A sheet-steel box on a robot's base holds a sensor board and needs a cover that a fitter can take off with one key.

The box's opening is 148.2 mm square between walls 1.9 mm thick. Two opposite walls each have two 4.5 mm holes, 45 mm either side of the middle and 7 mm below the rim. M4 × 8 screws enter there from outside. The cover may reach up to 20 mm into the box before it meets leads and plugs.

It carries no load, but must keep out coarse dust and falling chips. It must also be earthed through the box although both are coated. Quantity: 300 a year.

The screws come from the side, so the cover needs walls for them to grip. It is a shallow tray of 1.9 mm DC01, laser cut, bent and powder coated, that drops into the box upside down.

It is 147.2 mm square, which leaves 0.5 mm on each side. The coats on cover and box, about 0.08 mm each, take 0.16 mm of that, and the other 0.3 mm or so takes up the scatter of the bends. At 148 mm square it would have only 0.1 mm on each side, and the coated cover would jam. Its walls are 16 mm high overall and reach 14 mm below the box's rim, inside the 20 mm allowed. Four 5.4 mm holes take pressed-in M4 nuts, so the fitter has no loose nuts to hold. They lie 8.9 mm from the outer face, which keeps the nuts' 7.9 mm collars clear of both the bend and the wall's edge.

One screw gets a serrated washer that bites through the coating and earths the cover. There is no gasket, so along the sides the joint stops chips and coarse dust but not spray. Open corners would let both in: the bends leave a hole about 4 mm square at each, and about 2 mm of it leads straight into the box. So after coating, all four are filled with sealant, flush with the outer faces, which cures before the cover goes in.

CAD program (CadQuery, mm):

```python
"""Data box lid."""

import math
import cadquery as cq

SHEET = 1.9
CLINCH_HOLE = 5.4
LID_DEPTH = 16
LID_GAP = 0.5  # on each side, between lid and box; their coats take about 0.16 of it
DATA_BOX = 152  # width and height

t = r = SHEET  # the inner bend radius equals the sheet's thickness
out = DATA_BOX / 2 - SHEET - LID_GAP  # outside of the walls
root = out - r - t
span = root - 0.5  # half the length of a bend
wide = out - t - 0.2  # half the length of a wall
diagonal = math.sqrt(0.5)

# the underside of the base is z = 0
base = cq.Workplane("XY").rect(2 * root, 2 * root).extrude(t)

bend = (
    cq.Workplane("XZ")
    .moveTo(root, 0)
    .threePointArc((root + (r + t) * diagonal, (r + t) * (1 - diagonal)), (out, r + t))
    .lineTo(out - t, r + t)
    .threePointArc((root + r * diagonal, r + t - r * diagonal), (root, t))
    .close()
    .extrude(span, both=True)
)
wall = (
    cq.Workplane("XY", origin=(out - t / 2, 0, r + t))
    .rect(t, 2 * wide)
    .extrude(LID_DEPTH - r - t)
)
flange = bend.union(wall)

# A floor with four walls that meet at their inner corners.
DATA_LID = base  # its open corners are filled with sealant after coating
for turn in (0, 90, 180, 270):
    DATA_LID = DATA_LID.union(flange.rotate((0, 0, 0), (0, 0, 1), turn))

nut_holes = (
    cq.Workplane("XZ")
    .pushPoints([(-45, SHEET + 7), (45, SHEET + 7)])
    .circle(CLINCH_HOLE / 2)
    .extrude(DATA_BOX / 2, both=True)
)

result = DATA_LID.cut(nut_holes)
```
